Please draw the left flank panel of a welded aluminium sensor housing. Datum: x aft from the sprocket axis, z above ground, y outward from the vehicle's middle.

- Its inner face stands at y = 516. Below z = 552 it must run inward to y = 496 at the floor's top, z = 522.9.
- It meets an angled corner panel at x = -142 and a pillar at x = 234. The corner panel's inner face runs from there forward and inward to x = -297.7, y = 288, and has the same 20 mm chin.
- A rail laps its outside from z = 724 up, on M5 studs at x = -90 and 185, z = 737.
- A filter mat, 270 x 118 mm, is centred at x = 52, z = 646, and is pulled out from outside. Its box hangs inside on four M5 studs, 200 x 140 mm apart.
- An outer cover takes five M6 screws from outside: four at 290 x 126 mm about that centre, and one 145 mm aft and 38 mm below it.

The box with its fan weighs under 1 kg. Rain and dust. 40 a year.

The flank and its inward chin are one sheet with a single fold at z = 552, so there is no seam where spray collects. I use 2.28 mm 5052-H32, which takes the 2.85 mm inside bend and welds to the floor and the corner panel. The 0.2 mm seam at the pillar is closed with polyurethane sealant.

The opening is exactly the mat's 270 x 118 mm, with 6 mm corners, so the mat comes out without disturbing the box behind it. Four 5 mm holes take pressed-in studs for the box.

Five larger holes take M6 clinch nuts. The cover's screws then run in from outside and nobody has to hold a nut. Two 5.5 mm holes pass the rail's studs.

The wall stops at z = 750, which gives the rail 26 mm of overlap. The chin's inner edge ends 1.3 mm above the floor, so that its outer edge, 1.3 mm lower on the leaning sheet, just meets the floor, where it is welded. Every hole is cut in the flat blank, so the panel needs one laser program and one bend before welding and powder coating.

The part in build123d (millimetres):

```python
"""Left side wall. Here y points to the vehicle's right, so the brief's y = 516 is y = -516."""

import functools
import math
from build123d import *

PANEL = 2.28
FLOOR_T = 1.9
CLEAR = {3: 3.4, 4: 4.5, 5: 5.5, 6: 6.6, 8: 9, 10: 11, 12: 13.5, 16: 17}
CLINCH = {4: (5.4, 7.9, 2), 5: (6.4, 8.7, 2), 6: (8.7, 11, 4)}  # shank, body, height
HULL_X = (-300, 1715)
HULL_TOP = 521
FLOOR_TOP = HULL_TOP + FLOOR_T
WALL_Y, CORNER_FRONT_Y, CORNER_SIDE_X = 516, 288, -142
FRONT_X = HULL_X[0] + PANEL
PILLAR_X = (234, 335)
CHIN, CHIN_Z, WALL_TOP = 20, 552, 750
STUD_Z = 737
WAIST_STUDS = {"corner": (-90, 90), "side": (-90, 185)}
GRILLE_X = 52
GRILLE_Z = 646
GRILLE_SCREWS = (290, 126)
GRILLE_STAY = (GRILLE_SCREWS[0] / 2, -38)  # a third screw at its rear edge
FILTER = (270, 118)
BOX_STUDS = (200, 140)
CUT = Mode.SUBTRACT


def corners(size, at=(0, 0)):
    return [(at[0] + i * size[0] / 2, at[1] + j * size[1] / 2) for i in (-1, 1) for j in (-1, 1)]


def rounded(points, r):
    """A face through points (x, y[, radius]) with round corners."""
    ps, edges, ends = [Vector(p[0], p[1]) for p in points], [], []
    if sum(a.cross(b).Z for a, b in zip(ps, ps[1:] + ps[:1])) < 0:
        return rounded(points[::-1], r)
    for k, p in enumerate(ps):
        u, v, radius = (ps[k - 1] - p).normalized(), (ps[(k + 1) % len(ps)] - p).normalized(), points[k][2] if len(points[k]) > 2 else r
        half = math.radians(u.get_angle(v)) / 2
        ends.append((p + u * (radius / math.tan(half)), p + v * (radius / math.tan(half))))
        if radius:
            edges.append(Edge.make_three_point_arc(ends[-1][0], p + (u + v).normalized() * (radius / math.sin(half) - radius), ends[-1][1]))
    face = Face(Wire(edges + [Edge.make_line(a[1], b[0]) for a, b in zip(ends, ends[1:] + ends[:1])]))
    return face if face.normal_at().Z > 0 else -face


def pierce(plane, points, d, reach=7):
    """Holes square through a sheet that lies on the plane."""
    with Locations(*[plane.location * Pos(u, v) for u, v in points]):
        Cylinder(d / 2, 2 * reach, mode=CUT)


def window(plane, points, size, r=4, reach=7):
    opening = Solid.extrude(rounded([(*p, r) for p in (corners(size)[k] for k in (0, 2, 3, 1))], 0), (0, 0, 2 * reach))
    add([plane.location * Pos(u, v, -reach) * opening for u, v in points], mode=CUT)


def fold(t, facets, inside, radii=None, star=False):
    """A sheet through a chain of flat facets, bent where they meet; in a star all hang on the first. Its thickness lies on the side away from the point inside."""
    facets, bends = [[Vector(p) for p in f] for f in facets], []
    normal = lambda f: sum((a.cross(b) for a, b in zip(f, f[1:] + f[:1])), Vector()).normalized()
    if normal(facets[0]).dot(facets[0][0] - Vector(inside)) < 0:
        facets[0].reverse()
    for a, b, r in zip(facets[:1] * len(facets) if star else facets, facets[1:], radii or [t * 1.25] * len(facets)):
        apart = lambda: min(((a[i - 1] - b[j]).length + (a[i] - b[j - 1]).length, i, j) for i in range(len(a)) for j in range(len(b)))
        first = apart()
        b.reverse()
        if first < apart():
            b.reverse()
        _, i, j = apart()
        na, nb, start, along = normal(a), normal(b), a[i - 1], (a[i] - a[i - 1]).normalized()
        ua, ub, angle = na.cross(along), along.cross(nb), na.get_angle(nb)
        to_axis = -r if ub.dot(na) < 0 else r + t
        setback = abs(to_axis) * math.tan(math.radians(angle / 2))
        slid = lambda f, k, other, u: (f[k] + (f[other % len(f)] - f[k]) * (setback / (f[other % len(f)] - f[k]).dot(u)) - start).dot(along)
        low, high = max(slid(a, i - 1, i - 2, ua), slid(b, j, j + 1, ub)), min(slid(a, i, i + 1, ua), slid(b, j - 1, j - 2, ub))
        a[i - 1], a[i], b[j], b[j - 1] = (start + along * s + u * setback for u in (ua, ub) for s in (low, high))
        edge = Face(Wire.make_polygon([a[i - 1], a[i], a[i] + na * t, a[i - 1] + na * t]))
        bends.append(Solid.revolve(edge, angle, Axis(a[i] + na * to_axis, na.cross(nb))))
    add([*[Solid.extrude(Face(Wire.make_polygon(f)), normal(f) * t) for f in facets], *bends])


def level(z):
    return Plane.XY.offset(z)


def across(x):
    """A plane across the robot, with y and z as its coordinates."""
    return Plane.YZ.offset(x)


def meet(*planes):
    a, b, c = (p.z_dir for p in planes)
    da, db, dc = (p.z_dir.dot(p.origin) for p in planes)
    return (b.cross(c) * da + c.cross(a) * db + a.cross(b) * dc) / a.dot(b.cross(c))


def facet(plane, *bounds):
    """The corners of the part of a plane that the other planes fence in."""
    return [meet(plane, p, q) for p, q in zip(bounds, bounds[1:] + bounds[:1])]


CORNER_RUN = Vector(CORNER_SIDE_X - FRONT_X, CORNER_FRONT_Y - WALL_Y).normalized()
PLAN = {"front": (Vector(FRONT_X, 0), Vector(0, -1)), "side": (Vector(0, -WALL_Y), Vector(1, 0)),
        "corner": (Vector(FRONT_X + CORNER_SIDE_X, -CORNER_FRONT_Y - WALL_Y) / 2, CORNER_RUN)}


def slope(wall, low, high):
    """The plane through two (inset, z) of a wall's section: u runs along the wall, v up from low."""
    point, run = PLAN[wall]
    a, b = (point + Vector(-run.Y, run.X) * inset + Vector(0, 0, z) for inset, z in (low, high))
    return Plane(a, run, run.cross(b - a))


WALL = {w: slope(w, (0, 0), (0, 1)) for w in PLAN}
CHINS = {w: slope(w, (CHIN, FLOOR_TOP), (0, CHIN_Z)) for w in PLAN}
CHIN_FOOT = level(FLOOR_TOP + 1.32)


def grille_screws(s):
    return [*corners(GRILLE_SCREWS), (-s * GRILLE_STAY[0], GRILLE_STAY[1])]


HOUSING_MIDDLE = (50, 0, 680)


@functools.cache
def make_left_side_wall():
    wall, end = WALL["side"], across(PILLAR_X[0] - 0.2)
    with BuildPart() as panel:
        fold(PANEL, [facet(wall, CHINS["side"], end, level(WALL_TOP), WALL["corner"]), facet(CHINS["side"], wall, end, CHIN_FOOT, CHINS["corner"])], HOUSING_MIDDLE)
        window(wall, [(GRILLE_X, GRILLE_Z)], FILTER, 6)
        pierce(wall, [(GRILLE_X + u, GRILLE_Z + v) for u, v in grille_screws(-1)], CLINCH[6][0])
        pierce(wall, corners(BOX_STUDS, (GRILLE_X, GRILLE_Z)), 5)
        pierce(wall, [(u, STUD_Z) for u in WAIST_STUDS["side"]], CLEAR[5])
    return panel.part


result = make_left_side_wall()
```
